Behind the wing of a small pusher aircraft, the motor's mount must be tied to two side frames that stand 82 mm apart, are 3 mm thick and have slots 14 mm high centred at z=106 and 142, measured up from the belly. The bulkhead between them takes two motor cheeks, 3 mm thick with inner faces 21 mm each side of the centreline and tabs 12 mm high at z=124 and 146; a 3 mm deck with its top at z=134 butts against its rear, and a speed controller 32 mm wide and 11 high, its underside at z=136, lies through it in the cooling air. In a 10 g landing the 0.24 kg motor and propeller pull down about 130 mm behind it, and it has the space from z=80 to 164.

The landing puts 0.24 kg × 98 m/s² × 0.13 m = 3.1 N m on the joint. Shared by two cheeks whose tabs are 22 mm apart, that is about 70 N on each tab. The glued top and bottom of a tab, 2 × 3 × 3 mm, are small, but its two sides add 2 × 12 × 3 = 72 mm², so the glue there sees about 1 MPa.

Birch plywood of 3 mm matches the frames and cheeks, and laser cutting gives tabs and slots that set the parts square without a jig. The slots have 0.2 mm of play.

Two windows 34 mm wide leave a bar 8 mm high between them, and the deck butts on it. The upper window, 18 mm high, lets the controller through with 1 mm each side and air above it. The lower one is 32 mm high and passes more air. About 4 mm of wood remains between the windows and the cheeks' slots.

The part in FreeCAD (millimetres):

```python
"""Rear bulkhead."""

import FreeCAD as App
import Part
from FreeCAD import Vector

SIDES = (1, -1)  # left, right
PLY = 3
TAB_PLAY = 0.2
FRAME_Y = 41  # inner faces of the side frames
BULKHEADS = {"front": (93, 53, 138, (72, 112)), "wing": (-12, 53, 158, (76, 136)), "rear": (-196, 88, 158, (106, 142))}  # rear face, foot, top, tabs
BULKHEAD_TAB = 14
MOTOR_DECK_Z = 134
CHEEK_Y = 21  # inner faces of the two cheeks that tie the firewall to the rear bulkhead
CHEEK_TABS = ((124, 146), (133, 166))  # z, in the bulkhead and in the firewall
CHEEK_TAB = 12
ESC = (66, 32, 11)


def between(a, b):
    return (a + b) / 2


def plate(width, height, x, y):
    """A rectangle of plywood, centred on x and y."""
    return Part.makeBox(width, height, PLY, Vector(x - width / 2, y - height / 2, 0))


def bulkhead_outline(name, windows, width=2 * FRAME_Y - 16):
    """Its x and y are the aircraft's y and z; windows: z from and to."""
    _, foot, top, tabs = BULKHEADS[name]
    outline = plate(2 * FRAME_Y, top - foot, 0, between(foot, top))
    outline = outline.multiFuse([plate(2 * (FRAME_Y + PLY), BULKHEAD_TAB, 0, z) for z in tabs]).removeSplitter()
    for z0, z1 in windows:
        window = plate(width, z1 - z0, 0, between(z0, z1))
        corners = [e for e in window.Edges if e.BoundBox.ZLength > PLY / 2]
        outline = outline.cut(window.makeFillet(4, corners))
    return outline


def cheek_mortises(heights, width=PLY + TAB_PLAY):
    return [
        plate(width, CHEEK_TAB + TAB_PLAY, side * (CHEEK_Y + (width - TAB_PLAY) / 2), z)
        for side in SIDES
        for z in heights
    ]


bulkhead = bulkhead_outline("rear", [(94, 126), (MOTOR_DECK_Z, 152)], ESC[1] + 2)
for mortise in cheek_mortises(CHEEK_TABS[0]):
    bulkhead = bulkhead.cut(mortise)

result = bulkhead
Part.show(result)
```
